A hollow cast robot arm has two openings that must be closed against dust, oil mist and hose water. Each is 66 by 96 mm with 26 mm corner radii, through a wall 8 mm thick, and its edges stay as cast.

Taking the wall's outer face as datum, the hollow is free to 60 mm inward; cables run beyond that. The closure carries no load, but the arm swings and stops hard many times a minute, and it must not fall out. It has to go in from outside, by hand and without tools, and come out again when someone inspects the cables. We need 2,000 a year.

An as-cast edge varies too much for a rigid lid, and there are to be no tools. A moulded rubber plug solves both. NBR stands the oil mist, and a two-part mould suits 2,000 a year.

Where it passes through the wall the plug is 68 by 98 mm, 1 mm oversize on every side, so it presses on the rough edge and seals. Just behind the wall it swells to a bead of 69.2 by 99.2 mm, which catches on the inner edge and holds it against shocks. The nose tapers back to 66 by 96 mm to start it in the hole.

Outside, a bevelled lip 2 mm thick overlaps the opening by 3 mm and stops the plug from going through. The back is hollowed, leaving a 3 mm skin and a rim about 2.5 mm thick. A solid block would hardly give way to a thumb; this rim folds inward as it is pushed in.

The part in CadQuery (millimetres):

```python
"""Window cover."""

import math
import cadquery as cq

DRAFT = 1.5
ARM_WALL = 8
WINDOW = (66, 96, 26)
PLUG_LIP = 2


def inset(by, level):
    """The window's outline, drawn in by so much, at this level."""
    width, height, r = WINDOW
    return (
        cq.Sketch()
        .rect(width - 2 * by, height - 2 * by)
        .vertices()
        .fillet(r - by)
        .reset()
        .moved(cq.Location((0, 0, level)))
    )


def lofted(*sections):
    return cq.Workplane("XY").placeSketch(*sections).loft(ruled=True)


floor = -1

lip = lofted(
    inset(-3, 0),
    inset(-3 + PLUG_LIP * math.tan(math.radians(20)), PLUG_LIP),
)
body = lofted(
    *[inset(by, z) for z, by in ((-ARM_WALL - 5, 0), (-ARM_WALL - 2, -1.6), (-ARM_WALL, -1), (0, -1))]
)  # the bead catches behind the wall
hollow = lofted(
    inset(1.3, -ARM_WALL - 5),
    inset(1.3 + (floor + ARM_WALL + 5) * math.tan(math.radians(DRAFT)), floor),
)

result = lip.union(body).cut(hollow)
```
